- Holds two screened silicone cables where they leave a stage, so that a pull never reaches their solder joints.
- Origin: the seat it is screwed to, z up, cables along y.
- Cable Ø1.8 lies at x 3.9 in a flat-bottomed groove 1.8 wide and 1.3 deep; cable Ø2.4 at x −1.2 in one 2.4 wide and 1.7 deep.
- M1.6 threads in the seat at (−3.9, 0) and (1.5, 0); screw heads Ø2.8 × 0.8.
- Pocket walls at x ±5.5; free length y −4 to 3.
- A carriage passes over at z 3.3, and the screw heads must clear it.
- Cores must not be crushed. Air or rough vacuum.
- 300 per year.

The cables stand 0.5 and 0.7 mm above the seat, so a flat bar screwed down over them squeezes each to about 0.9 of its section. The bar stops on the seat, so the squeeze cannot be overdone.

A flat face alone would rely on friction. Over each cable there is a round hollow as wide as the cable, 0.5 and 0.7 mm deep. The jacket swells into it between two bites, 1.6 mm long on the thin cable and 1.3 on the thick one, and a pull then has to drag the swelling through.

The bar is 10.6 × 5 × 2 mm. With 0.8 mm screw heads its top is at 2.8, which leaves 0.5 mm under the carriage. The 1.8 mm screw holes keep 0.6 mm of wall to the hollows.

It is milled from 6061-T6: hollows and holes from the underside, then the grip is faced off the top. Tumbling breaks the edges that touch silicone.

The part in build123d (millimetres):

```python
"""Cable clamp. Each jacket swells into a hollow between two bites."""

from build123d import *

M16_CLEAR = 1.8
DRIVE_CABLE, ENCODER_CABLE = (3.9, -5, 1.8, 1.3), (-1.2, 21, 2.4, 1.7)  # x, the groove's start (from the stage's middle, not used here), diameter, depth
CABLES = (DRIVE_CABLE, ENCODER_CABLE)
CLAMP_W = 10.6
CLAMP_L = 5
CLAMP_T = 2
CLAMP_HOLES = [(-3.9, 0), (1.5, 0)]
UP = (Align.CENTER, Align.CENTER, Align.MIN)

with BuildPart() as clamp:
    Box(CLAMP_W, CLAMP_L, CLAMP_T, align=UP)
    for x, _, d, depth in CABLES:
        with Locations((x, 0)):
            Cylinder(d / 2, d - depth, align=UP, mode=Mode.SUBTRACT)
    with Locations(CLAMP_HOLES):
        Hole(M16_CLEAR / 2)

result = clamp.part
```
